An oxygen cylinder leans in a cart's tray, and this panel closes the tray behind it. The panel rises at 56° from the floor panel and would meet a rear rail about 122 mm up the slope from its foot. It fits between 3 mm side walls whose inner faces are 168 mm apart; each has two slots, 20.2 × 3.2 mm, centred 25 and 84 mm up the slope. Near the top, a frame stay stands on each side, between 71.5 and 81.5 mm from the centre line, and reaches into the panel's path from 102 mm up the slope. The frame's side rails begin 69 mm from the centre line and cross that path from 118.6 mm up; small angle brackets just inside them cross it from 119.2 mm. The cylinder rests on other parts and stays about 5 mm clear, so the panel only stiffens the tray and keeps things in. Ten a year, used dry.

Since the cylinder never bears on it, this is a closing panel, and 3 mm ABS sheet, laser-cut, is enough. It is 168 mm wide and 118 mm up the slope, which leaves nearly 4 mm to the rear rail. The side rails set the limit: they overhang the top edge by 1 mm at each end, only 0.5 mm above it, so the panel must not be cut longer.

Two 20 mm tabs on each side go through the wall slots with 0.2 mm of play and are glued. They set the 56° slope without a fixture, and tie the two side walls together.

The top corners are cut away, 19 mm down the slope and 14 mm in from each side, so the cut starts 3 mm before the stays. The remaining middle is 140 mm wide, so its edges pass the stays with 1.5 mm to spare. The notches are plain rectangles, open to the edge, so the panel can be fitted with the stays already in place.

The model, in build123d:

```python
"""Tray back."""

from build123d import *

LEFT, RIGHT = -1, 1
SIDES = (LEFT, RIGHT)
HUNG = (Align.CENTER, Align.CENTER, Align.MAX)
FRAME_Y = 84
PANEL = 3
TAB = 20
BACK_LENGTH = 118
BACK_TABS = (25, 84)
BACK_NOTCH = (19, 14)


def tabbed(start, end, tabs):
    with BuildSketch() as sketch:
        with Locations(((start + end) / 2, 0)):
            Rectangle(end - start, 2 * FRAME_Y)
        with Locations(*[(x, 0) for x in tabs]):
            Rectangle(TAB, 2 * (FRAME_Y + PANEL))
    return sketch.sketch


with BuildPart() as back:
    extrude(tabbed(0, BACK_LENGTH, BACK_TABS), -PANEL)
    with Locations(*[(BACK_LENGTH, side * FRAME_Y) for side in SIDES]):
        Box(2 * BACK_NOTCH[0], 2 * BACK_NOTCH[1], PANEL, align=HUNG, mode=Mode.SUBTRACT)

result = back.part
```
